A nut in a T-slot clamps a finger module to the underside of a gripper's plate. Datum: the underside of the slot's lips, z up.

- The slot is in aluminium, 30 mm long, with a 5.4 mm mouth between lips 2 mm thick. Inside it is 8.4 mm wide down to z = -2.6 mm, then narrows to a rounded bottom at z = -5.6 mm. The lips' lower edges and the slot's upper corners have 0.3 mm radii.
- The plate lies on the lips at z = 2 mm. The nut must pull the lips against it and never touch it.
- Two M4 screws, 10 mm apart along the slot, reach z = -3.8 mm and pull 1,500 N each.
- The module slides 3 mm each way on the nut, which must stay wholly in the slot.
- It is pushed in from the slot's end. 4,000 a year, wiped down with the gripper.

Thread length is the tight point. Below the lips the screws reach only 3.8 mm, so a neck 1.6 mm high rises between the lips and brings the M4 thread to 5.4 mm. The neck ends 0.4 mm under the plate, so all the pull goes into the lips. It is 5.1 mm wide in the 5.4 mm mouth, which also keeps the nut from turning.

The body is 8 mm wide and 4 mm thick, with 3 mm radii below to clear the narrowing slot. At 20 mm long it can move 5 mm each way before an end shows. The shoulders' outer edges are chamfered 0.3 mm. Sharp ones would catch the radii in the slot's upper corners, by 0.02 mm with the nut centred and 0.13 mm with its neck against one lip. Inside the lips' rounded edges the shoulders bear 0.7 mm wide on each side: 3,000 / (2 x 0.7 x 20) = 107 MPa, which the aluminium stands.

Free-cutting steel holds small threads that are often undone, and mills quickly from square bar. Nickel plating keeps off rust. Rounded corners of 1.2 mm help the nut into the slot.

CAD program (FreeCAD, mm):

```python
"""T-nut. Origin between the shoulders that bear on the T-slot's lips."""

import math
import FreeCAD as App
import Part
from FreeCAD import Vector

SLOT_PITCH = 10
NUT_W, NUT_H, NUT_R, NUT_NECK_W, NUT_NECK_H = 8, 4, 3, 5.1, 1.6
NUT_L, NUT_LEAD_R = 20, 1.2
NUT_EDGE = 0.3  # the shoulders' chamfer, clear of the radii in the slot's upper corners


def at(x, z):
    """A point of the section, on the nut's end at -y."""
    return Vector(x, -NUT_L / 2, z)


w, neck = NUT_W / 2, NUT_NECK_W / 2
flat = w - NUT_R
arc_z = NUT_R - NUT_H
mid = NUT_R * math.sqrt(0.5)

upper = Part.makePolygon([at(w, arc_z), at(w, -NUT_EDGE), at(w - NUT_EDGE, 0),
                          at(neck, 0), at(neck, NUT_NECK_H), at(-neck, NUT_NECK_H), at(-neck, 0),
                          at(NUT_EDGE - w, 0), at(-w, -NUT_EDGE), at(-w, arc_z)])
lower = [
    Part.Arc(at(-w, arc_z), at(-flat - mid, arc_z - mid), at(-flat, -NUT_H)).toShape(),
    Part.LineSegment(at(-flat, -NUT_H), at(flat, -NUT_H)).toShape(),
    Part.Arc(at(flat, -NUT_H), at(flat + mid, arc_z - mid), at(w, arc_z)).toShape(),
]
section = Part.Face(Part.Wire(upper.Edges + lower))
nut = section.extrude(Vector(0, NUT_L, 0))

plan = Part.makeBox(NUT_W, NUT_L, 4 * NUT_H, Vector(-w, -NUT_L / 2, -2 * NUT_H))
plan = plan.makeFillet(NUT_LEAD_R, [e for e in plan.Edges if e.BoundBox.ZLength > NUT_H])
nut = nut.common(plan)

for y in (-SLOT_PITCH / 2, SLOT_PITCH / 2):
    nut = nut.cut(Part.makeCylinder(4 / 2, 4 * NUT_H, Vector(0, y, -2 * NUT_H)))  # M4

result = nut
Part.show(result)
```
